This housing holds a rover's flat battery and is its backbone; ten a year. Datum: on the underside, at mid-width and 72 behind the front, y rearwards, in mm.

A tray 64.2 wide and 10.3 high slides in from the rear, held by 1.7 mm screws from below at (±22, 61.6). Its end cap, 7 long, meets the housing at y = 65 and completes the length of 144. USB socket shells of 13.1 x 5.7, 7.5 x 2.4 and 8.9 x 3.1 face forward at x = -18, 0 and 16, and 6.55, 6.2 and 6.55 up. A charge lamp lies at (13.5, -51.8).

Pads 68 apart carry four gear cases, centred at y = -44 and 28. Each case has two 3 mm holes, 17.5 apart and 10 up, behind 3 mm of pad. Each side's wheels bend it by 176 N mm.

On top stand 4 x 5 struts at (±30, -46) and (±30, 30), 3 mm props at (31.5, -52.5) and (-27, -55), leaning 10 and 28 degrees inward and forward, and a hot circuit board, 18 up, with screw holes at (±18.5, 10).

The wheels' moment asks for a closed box. Two 1.2 mm skins, 11.8 mm between their middles, carry it as push and pull; one skin alone would let each side lean by about 10 degrees. So the one large opening is at the rear, for the tray and for blowing out the powder.

Sintered PA12 suits ten a year and lets one piece carry all the locating features. The side walls are 1.6 mm. Eight dowels, 2.7 mm thick and 8 mm long, pass the pads and enter the gear cases by 5 mm. Low seats place the struts and props while their glue sets.

The hot board would soften glue, so it gets two 5.6 mm posts with 2.1 mm pilots. These are 5 mm deep and end at the top skin without piercing it. The socket windows have 0.3 mm of play all round and a 0.6 mm lead-in inside, because the sockets arrive blind from the rear.

The model, in build123d:

```python
"""Bank sleeve. A closed section, so that its two skins carry the wheels' moments; open at the rear.

The result's origin is the brief's datum. The bank's front and height and the places of boards, struts and props
are given in the rover's coordinates, where that datum lies at (0, 8, 43).
"""

from functools import cache
from build123d import *

WHEELBASE = 72
TYRE_D = 65
AXLE_Z = TYRE_D / 2
CORNERS = {"front left": (1, -1, 15), "rear left": (1, 1, 26), "rear right": (-1, 1, 0), "front right": (-1, -1, 10)}  # side, end, and an angle that isn't used here
MOUNT_HOLES = [(20.5, -8.75), (20.5, 8.75)]  # for M3; the spine's dowels enter them
MOUNT_HOLE_D = 3
BANK_W = 68
BANK_L = 144
BANK_T = 13
BANK_CORNER = 10
BANK_EDGE = 2.5
BANK_WALL = 1.6
BANK_SKIN = 1.2  # above and below
BANK_FRONT = -64
BANK_Z = 43
FASCIA = (54, 11.4)
FASCIA_PROUD = 0.4
BAND = 6.5  # between the two seams that run from the fascia round the sides
SEAM = (0.5, 0.3)  # wide and deep
DRAWER_CAP = 7  # the rear end, which comes out with the drawer
DRAWER_SCREWS = [(22, 61.6), (-22, 61.6)]
PLAY = 0.3  # between printed pieces
USB_A_X, MICRO_X, USB_C_X = -18, 0, 16
USB_A = (12, 4.5)  # USB type A plug shell
USB_A_MOUTH = (12.5, 5.12)  # USB type A receptacle, inside
MICRO_B = (6.85, 1.8)  # USB micro-B plug shell
USB_C = (8.3, 2.5)  # USB type C plug shell
SOCKET_SKIN = 0.3
WINDOW_LEAD_IN = 0.6  # on the inner side of their windows
BANK_BOARD = (60, 20, 1)
BANK_BOARD_Y = -52
BANK_BOARD_Z = 4  # above the bank's underside
CHARGE_LAMP = (13.5, 8.2)
PAD = (26, 16, 3)  # between the spine and each gear case
DOWEL_L = 8  # through the pad and into the gear case
SEAT_WALL = 0.8  # of the seats for the struts and props, under their glue
STRUT_SEAT_H = 1.2
PROP_SEAT_H = 2.2
BANK_TOP = BANK_Z + BANK_T
BANK_Y = BANK_FRONT + BANK_L / 2
SLEEVE_END = BANK_L / 2 - DRAWER_CAP
DRIVER_HOLES = 37
DRIVER_Y = -0.5
DRIVER_Z = 61
DRIVER_POST_D = 5.6  # under its two rear holes, where hot melt would soften
DRIVER_PILOT = (2.1, 5)  # across and deep
PITCH = 2.54
STRUT = 4
STRUT_T = 5
STRUT_FOOT_X = 30
STRUT_Y = 38
PROP_D = 3
LEFT_PROP = ((31.5, -44.5, 57), (26.7, -49.5, 96))
RIGHT_PROP = ((-27, -47, 57), (-21, -58, 81))
BOARD_HOLE_D = 2.2
CUT = Mode.SUBTRACT


def slab(x0, x1, y0, y1, z0, z1, mode=Mode.ADD):
    with Locations(((x0 + x1) / 2, (y0 + y1) / 2, (z0 + z1) / 2)):
        Box(abs(x1 - x0), abs(y1 - y0), abs(z1 - z0), mode=mode)


def block(wide, long, z0, z1, at=(0, 0), mode=Mode.ADD):
    with Locations((*at, (z0 + z1) / 2)):
        Box(wide, long, abs(z1 - z0), mode=mode)


def disc(d, z0, z1, at=(0, 0), mode=Mode.ADD):
    with Locations((*at, (z0 + z1) / 2)):
        Cylinder(d / 2, abs(z1 - z0), mode=mode)


def rounded(wide, long, radius, z0, z1, at=(0, 0), mode=Mode.ADD):
    with BuildSketch(Plane.XY.offset(z0)) as outline:
        with Locations(at):
            RectangleRounded(wide, long, radius)
    extrude(outline.sketch, amount=z1 - z0, mode=mode)


def in_line(count, pitch=PITCH):
    return [(k - (count - 1) / 2) * pitch for k in range(count)]


def pad_holes():
    return [(y, AXLE_Z + x - BANK_Z - PAD[1] / 2) for x, y in MOUNT_HOLES]


def socket_outline(kind, more=0.0):
    """A USB plug's section, larger all round by more."""
    wide, high = kind[0] + 2 * more, kind[1] + 2 * more
    with BuildSketch() as outline:
        if kind == MICRO_B:
            Polygon((-wide / 2, high / 2), (-wide / 2, 0), (0.8 - wide / 2, -high / 2), (wide / 2 - 0.8, -high / 2), (wide / 2, 0), (wide / 2, high / 2), align=None)
            fillet(outline.vertices(), 0.3)
        else:
            RectangleRounded(wide, high, high / 2 - 0.05 if kind == USB_C else 0.3 + more)
    return outline.sketch


def socket_mouth(kind):
    """The inside of the receptacle for a plug."""
    return USB_A_MOUTH if kind == USB_A else kind


def socket_height(kind):
    """Of a socket's middle above its board; the USB-A socket is sunk to lie level with the others."""
    return (USB_C if kind == USB_A else kind)[1] / 2 + SOCKET_SKIN


@cache
def bank_body():
    with BuildPart() as body:
        rounded(BANK_W, BANK_L - FASCIA_PROUD, BANK_CORNER, 0, BANK_T, (0, FASCIA_PROUD / 2))
        fillet(body.faces().filter_by(Plane.XY).edges(), BANK_EDGE)
        for z in in_line(2, BAND):
            with BuildSketch(Plane.XY.offset(BANK_T / 2 + z)):
                with Locations((0, FASCIA_PROUD / 2)):
                    Rectangle(2 * BANK_W, 2 * BANK_L)
                    RectangleRounded(BANK_W - 2 * SEAM[1], BANK_L - FASCIA_PROUD - 2 * SEAM[1], BANK_CORNER - SEAM[1], mode=CUT)
            extrude(amount=SEAM[0] / 2, both=True, mode=CUT)
        with BuildSketch(Plane.XZ.offset(BANK_L / 2)):
            with Locations((0, BANK_T / 2)):
                SlotOverall(*FASCIA)
        extrude(amount=-3)
        chamfer(body.faces().sort_by(Axis.Y)[0].edges(), 0.3)
    return body.part


def bank_hollow(inset, z0, z1, front, rear):
    """A room that follows the walls at so much inside them."""
    with BuildPart() as room:
        rounded(BANK_W - 2 * inset, rear - front, BANK_CORNER - inset, z0, z1, (0, (front + rear) / 2))
        fillet(room.faces().filter_by(Plane.XY).edges(), 1.2)
    return room.part


def on_bank_board(at):
    return at[0], at[1] + BANK_BOARD_Y - BANK_Y


def driver_posts():
    """The tops of the two posts."""
    return [(x, DRIVER_Y + DRIVER_HOLES / 2 - BANK_Y, DRIVER_Z - BANK_Z) for x in in_line(2, DRIVER_HOLES)]


@cache
def strut_seat():
    """Origin at the strut's foot."""
    with BuildPart() as seat:
        rounded(STRUT + 2 * (PLAY + SEAT_WALL), STRUT_T + 2 * (PLAY + SEAT_WALL), SEAT_WALL, -1, STRUT_SEAT_H)
    return seat.part


@cache
def prop_seat():
    """Origin at the prop's foot."""
    with BuildPart() as seat:
        disc(PROP_D + PLAY + 2 * SEAT_WALL, -2.5, PROP_SEAT_H)
    return seat.part


def frame(origin, z_dir, x_dir=None):
    return Plane(origin, x_dir=x_dir, z_dir=z_dir).location


def along(ends):
    return frame(ends[0], Vector(ends[1]) - Vector(ends[0]))


pads = [frame((side * BANK_W / 2, end * WHEELBASE / 2, BANK_Z + PAD[1] / 2), (side, 0, 0), (0, side, 0)) for side, end, _ in CORNERS.values()]
bank = Pos(0, BANK_Y, BANK_Z)
strut_feet = [Location((side * STRUT_FOOT_X, end * STRUT_Y, BANK_TOP), 90 - 90 * side) for side, end, _ in CORNERS.values()]

front, home = -BANK_L / 2, bank.inverse()
wall = front + FASCIA_PROUD + BANK_WALL
with BuildPart() as dowel:
    disc(MOUNT_HOLE_D - PLAY, -1, DOWEL_L)
    chamfer(dowel.edges().sort_by(Axis.Z)[-1], 0.5)
with BuildPart() as sleeve:
    add(bank_body())
    with Locations(*[home * foot for foot in strut_feet]):
        add(strut_seat())
        block(STRUT + 2 * PLAY, STRUT_T + 2 * PLAY, 0, STRUT_SEAT_H, mode=CUT)
    with Locations(*[home * along(ends) for ends in (LEFT_PROP, RIGHT_PROP)]):
        add(prop_seat())
        disc(PROP_D + PLAY, 0, PROP_SEAT_H, mode=CUT)
    slab(-BANK_W / 2, BANK_W / 2, -BANK_L, SLEEVE_END, 0, 2 * BANK_T, Mode.INTERSECT)
    with Locations(*[home * pad * Pos(*at) for pad in pads for at in pad_holes()]):
        add(dowel.part)
    add(bank_hollow(BANK_WALL, BANK_SKIN, BANK_T - BANK_SKIN, wall, BANK_L), mode=CUT)
    chamfer(sleeve.faces().sort_by(Axis.Y)[-1].inner_wires()[0].edges(), 0.3)
    with BuildSketch(Plane.XZ.offset(-front)):
        with Locations((0, BANK_T / 2)):
            SlotOverall(FASCIA[0] - 3, FASCIA[1] - 3)
    extrude(amount=-0.3, mode=CUT)
    for kind, x in ((USB_A, USB_A_X), (MICRO_B, MICRO_X), (USB_C, USB_C_X)):
        mouth = Plane.XZ.offset(-front) * Pos(x, BANK_BOARD_Z + BANK_BOARD[2] + socket_height(kind))
        extrude(mouth * socket_outline(socket_mouth(kind), SOCKET_SKIN + PLAY), amount=3, dir=(0, 1, 0), mode=CUT)
    inner_face = min(sleeve.faces().filter_by(Plane.XZ), key=lambda face: abs(face.center().Y - wall))
    chamfer([edge for window in inner_face.inner_wires() for edge in window.edges()], WINDOW_LEAD_IN)
    for at in DRAWER_SCREWS:
        disc(BOARD_HOLE_D, 0, BANK_SKIN, at, CUT)
    disc(2.5, BANK_T / 2, BANK_T, on_bank_board(CHARGE_LAMP), CUT)  # over the charge lamp
    for x, y, top in driver_posts():
        disc(DRIVER_POST_D, BANK_T, top, (x, y))
        disc(DRIVER_PILOT[0], top - DRIVER_PILOT[1], top, (x, y), CUT)

result = sleeve.part
```
